Five of these join a circuit board to flat pads that face it, so that a small handheld device goes together without wires or hand soldering. The pads lie 3.6 to 3.8 mm above the board, depending on how the board settles, and each contact should press with 0.5 to 2 N over that range. Pads are 1.8 mm across; four stand in a row at 2.54 mm, and neighbours must not touch. Each carries up to 25 mA, through shakes and 1 m drops, and is placed and reflowed with the board's other parts. With five in each device, that makes 100,000 a year.

Low force, small currents and years of standing pressure call for gilt beryllium copper strip, stamped and bent. As a standard type it is bought, not tooled.

It is a C of 0.1 mm strip, 1.5 mm wide, which leaves 1.04 mm between neighbours in the row. The foot is 3.0 mm long, and the rounded crown stands over its middle, so the force does not peel the solder joint.

Free height is 4.3 mm, so the pad presses it down by 0.5 to 0.7 mm. It is rated at 1 N when pressed to 3.6 mm, hence about 0.7 to 1 N over the range. The back stands 1.45 mm from the crown: at 1 N the bending stress is 1 x 1.45 / 0.0025 = 580 MPa, which needs the hardened alloy. The tip turns down beyond the crown, so its edge cannot scratch the pad.

The part in OpenSCAD (millimetres):

```openscad
// Spring contact. A C of strip: its foot is soldered, and its crown stands over the foot's middle.

$fn = 96;

contact = [3.0, 1.5, 4.3];  // length, width, height
contact_t = 0.1;
contact_r = 0.4;
contact_back = 2.9;
contact_tip = [0.9, 3.7];

length = contact[0];
width = contact[1];
height = contact[2];
foot = contact_t / 2;
back = (contact_t - length) / 2;

function heading(a, b) = atan2(b[1] - a[1], b[0] - a[0]);
function reverse(points) = [for (i = [len(points) - 1 : -1 : 0]) points[i]];

// An arc from one angle to another, both ends included.
function arc(centre, radius, from, to) =
    let (steps = ceil($fn * abs(to - from) / 360))
    [for (k = [0 : steps])
        let (a = from + (to - from) * k / steps)
        centre + radius * [cos(a), sin(a)]];

// The bend at corner b, on the line that runs side to the left of the middle line.
function bend(a, b, c, radius, side) =
    let (
        u = (b - a) / norm(b - a),
        v = (c - b) / norm(c - b),
        turn = atan2(cross(u, v), u * v),
        s = sign(turn),
        centre = b - u * radius * tan(abs(turn) / 2) + s * radius * [-u[1], u[0]],
        start = heading(a, b) + 90
    )
    arc(centre, side - s * radius, start, start + turn);

function strip_side(corners, radius, side) =
    [for (i = [1 : len(corners) - 2])
        each bend(corners[i - 1], corners[i], corners[i + 1], radius, side)];

// The section of a bent strip with round ends, from the corners of its middle line.
module strip_section(corners, radius, thickness) {
    r = radius + thickness / 2;
    t = thickness / 2;
    last = len(corners) - 1;
    first_heading = heading(corners[0], corners[1]);
    last_heading = heading(corners[last - 1], corners[last]);

    polygon(concat(
        strip_side(corners, r, t),
        arc(corners[last], t, last_heading + 90, last_heading - 90),
        reverse(strip_side(corners, r, -t)),
        arc(corners[0], t, first_heading - 90, first_heading - 270)
    ));
}

rotate([90, 0, 0])
    linear_extrude(height = width, center = true)
        strip_section(
            [
                [length / 2, foot],
                [back, foot],
                [back, contact_back],
                [0, height + contact_t],
                contact_tip
            ],
            contact_r,
            contact_t
        );
```
